We need the rotating bell of a drone's outrunner motor. It carries the magnet ring and the propeller. Heights are in mm from the upper bearing's inner ring, toward the propeller.

- Shaft: 20 mm, with M20 x 1 thread from 14.5 to 24. A 6 mm high nut clamps the bell onto the bearing ring.
- Magnet ring: 164 bore, 170 outside; its end is at 9, and its bore is free from 1 to 9.
- Propeller plate: at 28, on four M5 screws at (±19, ±25).
- Fan vanes: they stand at 12, out to 178 diameter, and draw air up through the bell. Their cover lies between bell and plate, from 20.2 up; it has an 11.6 mm hole round each of the four screws.
- Windings and their leads: up to 5, between radii 38 and 75.5.
- Four motor bolts lie below at radius 49.7; a key must reach them.

Loads: 24 N m, 372 N thrust either way, and about 50 N m of rocking once a turn. Outdoors, wet. 80,000 a year.

The rocking moment decides the section, because it reverses every turn and is greatest at the hub. The disc is 6 mm thick there and tapers to 3 mm at radius 40. Six low ribs on top run out to radius 56.

At 80,000 a year I die-cast it in A380. Shaft bore and magnet seat are then turned in one chucking, so that they run true to each other. The magnet seat is 164.08 mm, a 0.08 mm shrink fit in the ring, and 5 mm long.

Four posts rise from the disc to the propeller's plate at 28 mm and are tapped M5. Torque passes through them into the disc and never through the shaft. Twelve openings between radii 59 and 76 let the fan draw air over the windings. Two 16 mm holes at radius 49.7 let a key through; the bell is turned to bring them over each pair of bolts.

The part in build123d (millimetres):

```python
"""Rotor bell. z runs toward the propeller from the face of the motor's mount; the upper bearing's inner ring, the brief's zero, ends at z = 40."""

import math
from build123d import *

LEAD_IN = 0.5
SHRINK_FIT = 0.08
EDGE_BREAK = 0.4
MOTOR_BOLTS = [(x, y) for x in (-43, 43) for y in (-25, 25)]
SHAFT_D = 20
BEARING_W = 12
BEARING_Z = (4, 28)
RING_SEAT = 164
BELL_Z = 49
BELL_TOP = 52
HUB_TOP = 55.5
BELL_CONE_R, BELL_CONE_H = 40, 3  # the bell thickens toward its hub, which takes the propeller's rocking moment
FAN_D = 178
CLAMP_Z = 68
CLAMP_SCREWS = [(x, y) for x in (-19, 19) for y in (-25, 25)]
CUT = Mode.SUBTRACT
XY = Plane.XY


def tan(angle):
    return math.tan(math.radians(angle))


def polar(r, angle):
    return r * math.cos(math.radians(angle)), r * math.sin(math.radians(angle))


def facing(origin, way, x=None):
    """A work plane at origin whose z points that way."""
    way = Vector(way).normalized()
    x = Vector(x or ((0, 1, 0) if abs(way.X) > 0.9 else (1, 0, 0)))
    return Plane(Vector(origin), x_dir=x - way * x.dot(way), z_dir=way)


def rect(x0, x1, y0, y1, r=0):
    return [(x0, y0, r), (x1, y0, r), (x1, y1, r), (x0, y1, r)]


def outline(corners, inset=0):
    """A closed wire through corners (x, y) or (x, y, radius), moved inward by inset."""
    points = [Vector(c[0], c[1]) for c in corners]
    sense = math.copysign(1, sum(a.cross(b).Z for a, b in zip(points, points[1:] + points[:1])))
    turns = []
    for k, corner in enumerate(corners):
        before, after = (points[k] - points[k - 1]).normalized(), (points[(k + 1) % len(points)] - points[k]).normalized()
        bend = math.atan2(before.cross(after).Z, before.dot(after))
        left = Vector(0, 0, 1).cross(before + after).normalized()
        p = points[k] + left * (sense * inset / math.cos(bend / 2))
        if len(corner) < 3 or not corner[2]:
            turns.append((p,))
            continue
        r = max(corner[2] - inset * sense * math.copysign(1, bend), 0.2)
        reach = r * abs(math.tan(bend / 2))
        turns.append((p - before * reach, p + left * math.copysign(r / math.cos(bend / 2) - r, bend), p + after * reach))
    edges = []
    for turn, following in zip(turns, turns[1:] + turns[:1]):
        if len(turn) == 3:
            edges.append(Edge.make_three_point_arc(*turn))
        if (following[0] - turn[-1]).length > 1e-6:
            edges.append(Edge.make_line(turn[-1], following[0]))
    return Wire(edges)


def pad(corners, z0, z1, draft=0, at=XY, mode=Mode.ADD, inset=0, lean=(0, 0)):
    """Extrudes an outline from z0 to z1; it narrows by the draft on the way, and drifts sideways by lean for each mm."""
    start = at * (Pos(0, 0, z0) * Face(outline(corners, inset)))
    if not draft and not any(lean):
        return extrude(start, abs(z1 - z0), dir=at.z_dir * math.copysign(1, z1 - z0), mode=mode)
    end = at * (Pos(lean[0] * (z1 - z0), lean[1] * (z1 - z0), z1) * Face(outline(corners, inset + abs(z1 - z0) * tan(draft))))
    return loft([start, end], ruled=True, mode=mode)


def turned(profile, at=XY, mode=Mode.ADD):
    """Revolves a profile of (radius, z) corners about the plane's z axis."""
    return revolve(at * (Rot(0, 0, 37) * (Plane.XZ * Face(outline(profile)))), Axis(at.origin, at.z_dir), mode=mode)


def bosses(places, d, z0, z1, draft=0, at=XY, mode=Mode.ADD):
    """Round bosses, or holes, d across at z0 and narrowing by the draft toward z1."""
    h, tip = abs(z1 - z0), d / 2 - abs(z1 - z0) * tan(draft)
    planes = [facing(at.from_local_coords((x, y, z0)), at.z_dir * (z1 - z0), at.x_dir * 4 + at.y_dir * 3) for x, y in places]
    add([Solid.make_cone(d / 2, tip, h, p) if draft else Solid.make_cylinder(d / 2, h, p) for p in planes], mode=mode)


def ring_of(count, r, start=0):
    return [polar(r, start + 360 * k / count) for k in range(count)]


def around(feature, count, start=0, mode=Mode.ADD):
    """A circular pattern about z."""
    add([Rot(0, 0, start + 360 * k / count) * feature for k in range(count)], mode=mode)


PITCH = {3: 0.5, 4: 0.7, 5: 0.8, 6: 1, 8: 1.25, 10: 1.5}


def hole(at, along, d, depth, kind="drill", thread=0, chamfer=0):
    """A machined hole: "drill", "ream", or "tap" with its length of thread."""
    return dict(at=Vector(at), along=Vector(along).normalized(), d=d, depth=depth, kind=kind, thread=thread, chamfer=chamfer)


def drill_size(h):
    return round({"tap": h["d"] - PITCH.get(h["d"], 0) + 0.01, "ream": h["d"] - (0.2 if h["d"] <= 13 else 0.5)}.get(h["kind"], h["d"]), 1)


def drill(holes, crossing=True):
    """Cuts machined holes, with the drill's point; threads stand at their major diameter."""
    tools = []
    for h in holes:
        r, core, depth = h["d"] / 2, drill_size(h) / 2, h["depth"]
        full = {"tap": h["thread"], "ream": depth - 1}.get(h["kind"])
        wall = [(r, 0), (r, full), (core, full), (core, depth)] if full else [(r, 0), (r, depth)]
        if h["chamfer"]:
            wall[:1] = [(r + h["chamfer"], 0), (r, h["chamfer"])]
        tools.append(turned([(0, 0), *wall, (0, depth + core / tan(59))], facing(h["at"], h["along"]), Mode.PRIVATE))
    for tool in tools if crossing else [tools]:
        add(tool, mode=CUT)


BELL_BORE = SHAFT_D + 0.01
BELL_HOLES = [hole((x, y, CLAMP_Z), (0, 0, -1), 5, 15, "tap", 12) for x, y in CLAMP_SCREWS]
cast = False

stock, nose = 0.5 * cast, BEARING_Z[1] + BEARING_W
seat, bore, r = (RING_SEAT + SHRINK_FIT) / 2, BELL_BORE / 2 - stock, FAN_D / 2
rim = [(r + stock / 2, BELL_Z - stock), (r + 0.8 * stock, BELL_TOP)] if cast else [(r - EDGE_BREAK, BELL_Z), (r, BELL_Z + EDGE_BREAK), (r, BELL_TOP - EDGE_BREAK), (r - EDGE_BREAK, BELL_TOP)]
with BuildPart() as bell:
    turned([*([(bore, nose - stock)] if cast else [(bore, nose + LEAD_IN), (bore + LEAD_IN, nose)]), (13, nose - stock), (14.5, BELL_Z - BELL_CONE_H, 3), (BELL_CONE_R, BELL_Z, 10),
            (seat - 2.5, BELL_Z, 0.8), (seat - 2.2, 44), *([(seat + stock, 44)] if cast else [(seat - 0.5, 44), (seat, 44.5)]),
            (seat + 1.5 * stock, BELL_Z - stock), *rim, (15, BELL_TOP, 1), (14.5, HUB_TOP), (bore - stock, HUB_TOP)])
    bosses(CLAMP_SCREWS, 11.5, BELL_TOP - 1, CLAMP_Z, 1.5)
    bosses(CLAMP_SCREWS, 3.8, CLAMP_Z, BELL_TOP + 1.2, 1.5, mode=CUT)
    around(pad(rect(14, 56, -1.6, 1.6), BELL_TOP - 1, HUB_TOP - 0.5, 3, mode=Mode.PRIVATE), 6, 30)  # ribs
    around(pad(rect(59, 76, -11, 11, 5), BELL_TOP, BELL_Z - 1, -4, mode=Mode.PRIVATE), 12, 15, CUT)  # air outlets
    bosses(ring_of(2, math.hypot(*MOTOR_BOLTS[0])), 16, BELL_TOP, BELL_Z - 1, -4, mode=CUT)  # a key or socket reaches the motor's bolts here
    if not cast:
        drill(BELL_HOLES)

result = bell.part
```
